The last shaft of a small robot's gearbox carries the wheel. Distances run outward from the case's seam.
1. The case's plain bores hold it from -9.4 to -1.95 and from 7.65 to 9.4. The case's faces are at ±9.4.
2. Outside, a standard wheel needs 10 mm of shaft, 5.4 mm round and 3.7 over two flats. Inside, a speed disc needs the same section, at least 8 mm long.
3. Another gear spins freely on the shaft from -1.8 to 5.2.
4. It is driven by a 12-tooth pinion, module 0.5, 20 degrees, profile shift 0.4, with its axis 11.25 mm away, at 4.9 to 7.5. Reduce by 2.67.
5. Stall torque is 0.08 N m. The wheel presses up with 17 N, 27.1 mm out.
6. 20,000 a year, greased, indoors.

Gear and shaft are one acetal moulding, so no joint has to carry the torque, and the shaft runs directly in the case.

The ratio asks for 32 teeth. They fill 5.35 to 7.5, between the free gear and the case, with 0.15 mm of play at each end. At stall they carry 0.08 / 0.008 = 10 N, or 10 / (2.15 × 0.5 × 0.35) = 27 MPa at the root.

The wheel's load is worst where the flats begin, 0.5 mm outside the case: 17 × 17.2 / 10 mm³ = 29 MPa, about half of acetal's strength.

The tool parts on the gear's outer face, and both shaft ends taper away from it by 0.6 degrees. The standard size is held at the middle of the wheel's seat. A 1.9 mm core from each end keeps the walls even and leaves a 1.2 mm web in the middle. The inner end has 8.5 mm of flats. Draft that ran on from the bearing would leave them 0.1 to 0.3 mm thin, and a speed disc would sit loose. So these flats are 0.19 mm thicker, 3.79 where they begin and 3.61 at the tip: that holds 3.7 in their middle, as on the wheel's seat. The round is 0.1 to 0.3 mm thin, 5.30 to 5.12, but stays as it is, since it has to pass through the bores. The disc then grips by its flats and can sit 0.1 mm off centre; to hold 5.4 there too, this whole side of the shaft and the bores of the free gear and the inner case must be made 0.19 mm wider. That change is not made: the round still misses the brief's 5.4, and the lead engineer has to choose between a disc 0.1 mm off centre and three changed parts.

The part in build123d (millimetres):

```python
"""Output shaft."""

import math
from build123d import *

SIDES = (1, -1)  # the two flanks of a tooth
SEAT_DRAFT = 0.6
CASE_T = 18.8
CASE_WALL = 1.2
SHAFT_D, SHAFT_FLATS, SHAFT_OUT, SHAFT_IN = 5.4, 3.7, 10, 9  # standard TT wheel shaft
SHAFT_CORE = 1.9
END_PLAY = 0.15
MODULE, PRESSURE_ANGLE, BACKLASH = 0.5, 20, 0.05
OUTPUT_WHEEL = (32, 0.14, 1.15, 1.3)
CROWN_Z = (-5.8, -3.95, -2.75, 1.35)  # hub, disc, its face, top of the pinion
IDLER_Z = (-1.8, -1.15, 0.85, 5.2)  # hub, wheel, its face, top of the pinion
SECOND_Z = (CROWN_Z[3] + END_PLAY, 3, 4.9, 7.5)
OUTPUT_Z = (IDLER_Z[3] + END_PLAY, SECOND_Z[3])


def at_height(z, sketch):
    return Plane.XY.offset(z) * sketch


def discs(diameter, places=((0, 0),)):
    with BuildSketch() as sketch:
        with Locations(*places):
            Circle(diameter / 2)
    return sketch.sketch


def flatted(diameter, across):
    with BuildSketch() as section:
        Circle(diameter / 2)
        Rectangle(across, diameter + 1, mode=Mode.INTERSECT)
    return section.sketch


def shaft_gain(z):
    """What the draft adds to the output shaft's thickness: nothing in the middle of the wheel's seat and of the inner bearing."""
    middle = CASE_T / 2 + SHAFT_OUT / 2 if z >= OUTPUT_Z[1] else (IDLER_Z[0] - CASE_T / 2) / 2
    return 2 * math.tan(math.radians(SEAT_DRAFT)) * math.copysign(1, middle) * (middle - z)


def gear_outline(teeth, shift, addendum, dedendum, gap_first=False):
    """Involute teeth, with a tooth at -x, or a gap at +x."""
    angle = math.radians(PRESSURE_ANGLE)
    pitch = MODULE * teeth / 2
    base, tip, root = pitch * math.cos(angle), pitch + MODULE * (addendum + shift), pitch + MODULE * (shift - dedendum)
    involute = lambda a: math.tan(a) - a
    half = (MODULE * (math.pi / 2 + 2 * shift * math.tan(angle)) - BACKLASH / 2) / (2 * pitch) + involute(angle)
    start = max(base, root)

    def flank(k, r, side):
        a = (math.pi / teeth if gap_first else math.pi) + 2 * math.pi * k / teeth + side * (half - involute(math.acos(min(1, base / r))))
        return r * math.cos(a), r * math.sin(a)

    edges = []
    for k in range(teeth):
        for side in SIDES:
            edges.append(Edge.make_three_point_arc(*(flank(k, r, side) for r in (start, (start + tip) / 2, tip))))
            if root < base:
                edges.append(Edge.make_line(flank(k, root, side), flank(k, base, side)))
        edges.append(Edge.make_line(flank(k, tip, -1), flank(k, tip, 1)))
        edges.append(Edge.make_line(flank(k, root, 1), flank(k + 1, root, -1)))
    with BuildSketch() as outline:
        make_face(edges)
    return outline.sketch


shoulder = CASE_T / 2 + 0.5
with BuildPart() as shaft:
    extrude(at_height(OUTPUT_Z[0], gear_outline(*OUTPUT_WHEEL)), OUTPUT_Z[1] - OUTPUT_Z[0], dir=(0, 0, 1))
    for way, root, tip in ((-1, OUTPUT_Z[0], -CASE_T / 2 - SHAFT_IN), (1, OUTPUT_Z[1], CASE_T / 2 + SHAFT_OUT)):
        extrude(at_height(root, discs(SHAFT_D + shaft_gain(root))), way * shoulder - root, taper=SEAT_DRAFT)
        gain = shaft_gain(way * shoulder) - 0.01
        # the inner flats hold their standard size in the middle of their own length
        flats = SHAFT_FLATS + (gain if way > 0 else (way * tip - shoulder) * math.tan(math.radians(SEAT_DRAFT)))
        extrude(at_height(way * shoulder, flatted(SHAFT_D + gain, flats)), tip - way * shoulder, taper=SEAT_DRAFT)
        chamfer(shaft.edges().group_by(Axis.Z)[-1 if way > 0 else 0], 0.3)
        core = (CASE_T + SHAFT_IN + SHAFT_OUT - CASE_WALL) / 2  # cored from both ends
        extrude(at_height(tip, discs(SHAFT_CORE)), -way * core, taper=SEAT_DRAFT, mode=Mode.SUBTRACT)

result = shaft.part
```
